- Passes a robot joint's torque from its reducer to the next arm link, and guides up to nine loose leads (a bundle about 5.5 mm thick) back through the turning motor shaft.
- Datum: the front face of the reducer's output ring; forward is positive.
- Reducer ring: bore 19.6; eight M3 threads, 6 deep, on a 33 mm circle from 22.5°; two 4 mm dowels on a 32 mm circle at 0° and 180°, standing 12.5 out.
- Next link: a recess of 74 mm bore, 9 deep. One kind holds by six radial M3 screws at +4.5 mm, the first at 30°. The other has a floor with eight M3 holes on a 44 mm circle from 0°, and takes the dowels' ends.
- Motor shaft: bore 12.5, up to 3,000 rpm. Bearings 10 × 15 × 4 between the two shafts, at −6.5 to −2.5 and −62.5 to −58.5; behind them a magnet ring of 10 mm bore, to −65.5.
- Torque: 60 N m, 130 peak.
- 400 a year.

Flange and tube have to run true to each other, so both are turned from one piece of 6061-T6.

The flange fills the link's recess: 73.97 mm across and 9 mm thick. It has threads for both kinds of link, six radial and eight axial, so one part serves every large joint. The screws into the reducer are counterbored and stay below the face.

Eight M3 screws of class 12.9 clamp with about 3.8 kN each. At a friction of 0.15 on a 16.5 mm radius they hold some 75 N m. That covers the steady 60 but not the 130 peak, so the dowels must share it. If they took it all, the flange would see 130 / 0.032 / (4 × 9) = 113 MPa, which 6061-T6 bears.

The tube is 9.97 mm outside for the bearings and 8 mm inside for the leads. Both ends of the bore are eased so that they don't chafe.

The model, in build123d:

```python
"""Large output shaft. The flange that the next link sits on, and its tube, in which the arm's leads lie loose on the axis.
z runs forward; z = 0 lies 5.5 behind the front face of the reducer's output ring, so that face is at z = 5.5."""

import math
from dataclasses import dataclass
from build123d import *

PITCH = {1.6: 0.35, 2: 0.4, 2.5: 0.45, 3: 0.5, 4: 0.7, 5: 0.8, 6: 1, 8: 1.25, 12: 1.75}
CLEAR = {2: 2.4, 2.5: 2.9, 3: 3.4, 4: 4.5, 5: 5.5, 6: 6.6, 8: 9}
HEAD = {2: 3.8, 2.5: 4.5, 3: 5.5, 4: 7, 5: 8.5, 6: 10, 8: 13}
LEAD_IN = 0.4
SLIP = 0.03  # off the diameter of a spigot
DOWEL_PLAY = 0.02


@dataclass(frozen=True)
class JointSize:
    name: str
    d: float  # outside of the link
    seat: float  # bore of the link
    band: float  # bright band between the black rings
    ring: float  # width of a black ring
    screw: float
    screws: int  # in each radial circle
    rim_screw: float  # length of the radial screws
    hub_screw: float
    gear_d: float
    gear_deep: float
    gear_circle: float
    hub_d: float
    hub_circle: float
    ear_circle: float
    stator_d: float
    stator_long: float
    rotor_d: float
    mouth: float  # at a bend: from the arm's centre line to the barrel's mouth
    barrel: float  # to the barrel's closed end
    ear: float  # to the ear's outer face
    corner: float  # radius of the barrel's edge
    cap_d: float
    lead: float  # the motor's three leads together
    sleeve: float  # round them, where they pass the housings
    ratio: int
    rated: float  # N m at the joint
    peak: float
    speed: float
    dowel: tuple  # diameter and length of the two that pin reducer, output flange and ear together
    contacts: int  # of 6.5 A, for each pole of the supply, each with a core of its own
    brake: tuple  # diameter, and N m at the rotor
    grams: tuple  # reducer's fixed ring, output ring and wave generator; stator, rotor; brake and its hub

    output = property(lambda s: s.band + RUN_GAP)  # back of the output flange
    spigot = property(lambda s: s.ring + 2 * LIP)  # thickness of the output flange
    body_d = property(lambda s: s.seat - 2)
    web_back = property(lambda s: -s.gear_deep - WEB)
    stator_back = property(lambda s: s.web_back - s.stator_long)
    board_circle = property(lambda s: (s.body_d + s.stator_d) / 2)
    lead_at = property(lambda s: s.board_circle / 2)
    rim_grip = property(lambda s: s.rim_screw + SCREW_SUNK - s.groove_r + s.seat / 2)
    ear_corner = property(lambda s: round(0.7 * s.corner))
    groove_r = property(lambda s: s.d / 2 - RING_SUNK)
    dowel_deep = property(lambda s: s.dowel[1] - s.spigot - DOWEL_OUT)


LARGE = JointSize("Large", 82, 74, 5, 7, 3, 6, 8, 10, 63, 18, 55, 46, 33, 44, 60, 20, 38, 7, 72, 43, 16, 56, 3.5, 4, 100, 60, 130, 180, (4, 18), 4, (56, 0.8), (235, 130, 110, 215, 95, 105, 10))
RUN_GAP = 0.5
LIP = 1
RING_SUNK = 0.8
SCREW_SUNK = 0.15
WEB = 7
OUTPUT_BEARING = (10, 15, 4)  # 6700
TUBE_D, TUBE_STEP_D, WIRE_BORE = OUTPUT_BEARING[0] - SLIP, 11.4, 8
NOSE_TOP = 3
HUB_BORE = 19.6
HUB_PILOT = 1
CIRCLE_SCREWS, DOWEL_OUT = 8, 3.5  # screws in each axial circle; how far the dowels stand out of the output flange
MAGNET_END = 15


def circle_points(d, count, start=0):
    return [(d / 2 * math.cos(a), d / 2 * math.sin(a)) for a in (math.radians(start + 360 * k / count) for k in range(count))]


def radial(r, z, count, start=0):
    """Places round the z axis, each with its own z pointing outward."""
    return [Rot(0, 0, start + 360 * k / count) * Pos(r, 0, z) * Rot(0, 90, 0) for k in range(count)]


def half_section(profile):
    with BuildSketch(Plane.XZ) as sketch:
        Polygon(*profile, align=None)
    return sketch.sketch


def turned(profile):
    with BuildPart() as part:
        revolve(half_section(profile), Axis.Z)
    return part.part


def tapped_hole(d, depth):
    """A blind thread, from z = 0 down, with the drilled hole and its point below."""
    core, drilled = (d - PITCH[d]) / 2, depth + 2 * PITCH[d]
    return turned([(0, 0.5), (d / 2, 0.5), (d / 2, -depth), (core, -depth), (core, -drilled), (0, -drilled - 0.6 * core)])


def hub_points(s):
    return circle_points(s.hub_circle, CIRCLE_SCREWS, 180 / CIRCLE_SCREWS)


def dowel_points(s):
    return circle_points(s.hub_circle - 1, 2)


def output_shaft_profile(s):
    c, r, face, end, pilot, bore = LEAD_IN, (s.seat - SLIP) / 2, s.output + s.spigot, s.stator_back - MAGNET_END, (HUB_BORE - SLIP) / 2, WIRE_BORE / 2
    return [(bore, face - 1), (bore + 1, face), (r - c, face), (r, face - c), (r, s.output), (pilot, s.output),
            (pilot, s.output - HUB_PILOT + 0.3), (pilot - 0.3, s.output - HUB_PILOT), (TUBE_STEP_D / 2, s.output - HUB_PILOT), (TUBE_STEP_D / 2, NOSE_TOP + 0.3), (TUBE_D / 2, NOSE_TOP + 0.3),
            (TUBE_D / 2, end + 0.3), (TUBE_D / 2 - 0.3, end), (bore + 0.3, end), (bore, end + 0.3)]


s = LARGE

face = s.output + s.spigot
with BuildPart() as part:
    revolve(half_section(output_shaft_profile(s)), Axis.Z)
    with Locations((0, 0, face)):
        with Locations(*dowel_points(s)):
            Hole((s.dowel[0] + DOWEL_PLAY) / 2, s.spigot)
        with PolarLocations(s.ear_circle / 2, CIRCLE_SCREWS):
            Hole(s.screw / 2, s.spigot)
        with Locations(*hub_points(s)):
            CounterBoreHole(CLEAR[s.screw] / 2, HEAD[s.screw] / 2 + 0.25, s.screw + 0.3, s.spigot)
    with Locations(*radial(s.seat / 2, s.output + s.spigot / 2, s.screws, 180 / s.screws)):
        add(tapped_hole(s.screw, s.rim_grip + 2 * PITCH[s.screw]), mode=Mode.SUBTRACT)

result = part.part
```
